- Job: joins a printer's extruder and two belts to the guide block that runs along the crossbeam. One a year.
- Datum: centre of the guide block's mounting face; x away from the block, y along the beam, z up.
- Guide block: 44 mm long in y, 40 high, with M3 threads on 15 (y) × 28 (z) mm, 3.5 mm deep.
- Belt clamps: one on each end face, 22 wide and 25.4 high, centred on x = 25.4, z = -1.5. Each has two M3 screws 12 mm apart in x.
- Extruder bracket, with the clip of its leads: four M3 screws on each end face, 33 (x) × 24 (z) mm, centred on x = 25.4, z = 0, beside the clamps.
- The beam's end tubes are 357 mm apart, and travel must be at least 275 mm.
- Loads: a 0.5 kg tool at 10 m/s²; each clamp is pulled outward with up to 166 N if the motors stall.
- Keep it light.

The part needs a back for the guide block and two parallel end faces for clamps and tool. That is a channel, and 50.8 mm square tube with a 3.175 mm wall becomes one when a wall is faced away. The open side lets a key reach the block's screws.

At 50.8 mm long it leaves 357 - 50.8 = 306 mm of travel. A height of 36 mm covers the block's 28 mm pattern with 4 mm to each edge, and the tool's 24 mm pattern with 6 mm.

Each cheek is a cantilever from the back. A stalled pull of 166 N acts about 22 mm out: 3,690 N mm on a section of 60 mm³ is 61 N/mm², where 6063-T6 yields at about 170.

The cheeks are tapped M3, six turns in the wall. All holes are drilled and tapped while the tube is still closed and stiff, and the fourth wall is milled off last.

The part in CadQuery (millimetres):

```python
"""Carriage. A length of upright tube with its wall at -x cut away. The extruder's bracket is screwed to its cheeks, beside the belt clamps.

The origin is the tube's middle, and x points toward the guide block, whose mounting face (the brief's datum) lies at x = 25.4.
"""

import cadquery as cq

INCH = 25.4
SIDES = (1, -1)  # both ways from a middle
M3 = (3, 0.5)
M3_CLEAR = 3.4
PROFILE = 40
PLATE_T = INCH / 4
PLATE_TOP = PROFILE + PLATE_T
SEAT_DEEP = 1
X_RAIL_Z = 81.5
BLOCK_H = 14
BLOCK_ACROSS = 28
X_BLOCK_ALONG = 15
TUBE, WALL = 2 * INCH, INCH / 8
BORE = TUBE - 2 * WALL
Y_RAIL_Z = PLATE_TOP - SEAT_DEEP
REGISTER = 1  # step under the beam's end tubes, which sit that much lower on guide blocks of their own
TUBE_Z = Y_RAIL_Z + BLOCK_H - REGISTER
IDLER_W = 7
STACK_WASHER_T = 2
COLLAR_L = 4
CHANNEL_H = 45.5
STACK_FOOT = TUBE_Z + (TUBE - CHANNEL_H) / 2
LEVEL_STEP = 2 * IDLER_W + STACK_WASHER_T
ALPHA_Z = STACK_FOOT + COLLAR_L + IDLER_W
BETA_Z = ALPHA_Z + LEVEL_STEP
CARRIAGE_H = 36
TOOL_SPAN, TOOL_RISE = 33, 24  # four M3 in each cheek, for the extruder's bracket and the clip of its leads
CLAMP_Z = (ALPHA_Z + BETA_Z) / 2
CLAMP_SCREWS = 12


def square(along, across):
    """The corners of a hole pattern."""
    return [(i * along / 2, j * across / 2) for i in SIDES for j in SIDES]


X_BLOCK_HOLES = square(X_BLOCK_ALONG, BLOCK_ACROSS)
CLAMP_HOLES = [(s * CLAMP_SCREWS / 2, CLAMP_Z - X_RAIL_Z) for s in SIDES]
TOOL_HOLES = square(TOOL_SPAN, TOOL_RISE)

carriage = (
    cq.Workplane("XY")
    .rect(TUBE, TUBE)
    .rect(BORE, BORE)
    .extrude(CARRIAGE_H / 2, both=True)
    .cut(cq.Workplane("XY").box(WALL, TUBE, CARRIAGE_H).translate((-(TUBE - WALL) / 2, 0, 0)))
    .copyWorkplane(cq.Workplane("YZ", origin=(TUBE / 2, 0, 0)))
    .pushPoints(X_BLOCK_HOLES)
    .hole(M3_CLEAR, WALL)
    .copyWorkplane(cq.Workplane("XZ", origin=(0, -TUBE / 2, 0)))
    .pushPoints(CLAMP_HOLES + TOOL_HOLES)
    .hole(M3[0])
)

result = carriage
```
